- Lies under the cover of a cable opening in a robot's cast iron turret and keeps dust and coolant out (IP54).
- Polar datum: the turret's axis.
- Cover: flat steel, radius 131 to 205, from −30° to 76°, corners of radius 6.
- Opening below it: radius 146 to 186, its ends 15 mm inside the cover's ends, corners of radius 10.
- The seat round the opening is left as cast, so it is rough and not quite flat.
- Seven steel spacers, 8 mm across and 4 high, stand on the seat and set the gap: at radius 138.5 at −27°, 13° and 73°; at radius 194 at −27°, 13°, 43° and 73°.
- Need: 300 a year.

An uneven cast seat rules out a thin rubber sheet, unless the seat is milled. Soft closed-cell nitrile foam (NBR/PVC) fills the roughness and spares that cut. EPDM foam is ruled out, as it swells in the oil that coolant carries.

The spacers fix the gap at 4 mm. Foam of 6 mm is squeezed by a third there, and tightening the screws can't crush it further.

The outline follows the cover and the inside follows the opening. The rim is 15 mm wide at the inner edge and the ends, and 19 at the outer edge. The seven holes are 8 mm, the size of the spacers, so foam closes round each one. Beside the inner row 3.5 mm of foam remains on either side.

One steel-rule die cuts outline, opening and holes together.

The part in build123d (millimetres):

```python
"""Deck gasket."""

import math
from functools import cache
from build123d import *

FOAM, FOAM_GAP = 6, 4  # the foam's thickness, free and fitted
DECK_R = (131, 205)
DECK_ANGLE = (-30, 76)
DECK_SCREW_ANGLES = {138.5: (-27, 13, 73), 194: (-27, 13, 43, 73)}  # by their radius
DECK_WAY = (146, 186)
DECK_RIM = 15
DECK_SPACER = (5.3, 8, FOAM_GAP)
Z = Vector(0, 0, 1)
CUT = Mode.SUBTRACT


def polar(r, angle):
    return r * math.cos(math.radians(angle)), r * math.sin(math.radians(angle))


def slope(angle):
    return math.tan(math.radians(angle))


def spun(profile, plane=Plane.XY):
    """The solid of a closed profile of (diameter, z) about the plane's axis."""
    return plane.location * Solid.revolve(Face(Wire.make_polygon([(d / 2, 0, z) for d, z in profile])), 360, Axis.Z)


def drill(*groups):
    """Cuts groups of holes; a blind one ends in the point of a 140 degree drill."""
    for h in groups:
        top = [(0, 0), (h.d, 0)] if not h.head else [(0, 0), (h.head[0], 0), (h.head[0], -h.head[1]), (h.d, -h.head[1])] if h.head[1] else [(0, 0), (h.head[0], 0), (h.d, (h.d - h.head[0]) / 2)]
        end = [(0, -h.depth)] if h.through else [(h.drill, -h.depth), (h.drill, -h.drilled)] * bool(h.pitch) + [(0, -h.drilled - h.drill / 2 * slope(20))]
        cutter = spun([*top, (h.d, -h.depth), *end])
        add([at * cutter for at in h.at()], mode=CUT)


def flat_plate(outline, thickness, *holes):
    """A piece of sheet on z = 0."""
    with BuildPart() as part:
        extrude(outline, amount=thickness, dir=Z)
        drill(*holes)
    return part.part


def sector(radii, angles, inset=0, z=0, r=0):
    """A part of a ring; inset draws its two ends in, and r rounds its corners."""
    with BuildSketch(Plane.XY.offset(z)) as sketch:
        Circle(radii[1])
        Circle(radii[0], mode=CUT)
        middle, half = sum(angles) / 2, (angles[1] - angles[0]) / 2
        with Locations(polar(inset / math.sin(math.radians(half)), middle)):
            Polygon((0, 0), *(polar(2 * radii[1], a) for a in angles), align=None, mode=Mode.INTERSECT)
        if r:
            fillet(sketch.vertices(), r)
    return sketch.sketch


DECK_SCREWS = [polar(r, a) for r, angles in DECK_SCREW_ANGLES.items() for a in angles]


def deck_plan():
    return sector(DECK_R, DECK_ANGLE, r=6)


def deck_way(z=0):
    """The opening below the cover."""
    return sector(DECK_WAY, DECK_ANGLE, DECK_RIM, z, 10)


@cache
def make_deck_gasket():
    """Foam, which takes up the scatter of the cast seat."""
    with BuildSketch() as outline:
        add(deck_plan())
        add(deck_way(), mode=CUT)
        with Locations(*DECK_SCREWS):
            Circle(DECK_SPACER[1] / 2, mode=CUT)
    return flat_plate(outline.sketch, FOAM)


result = make_deck_gasket()
```
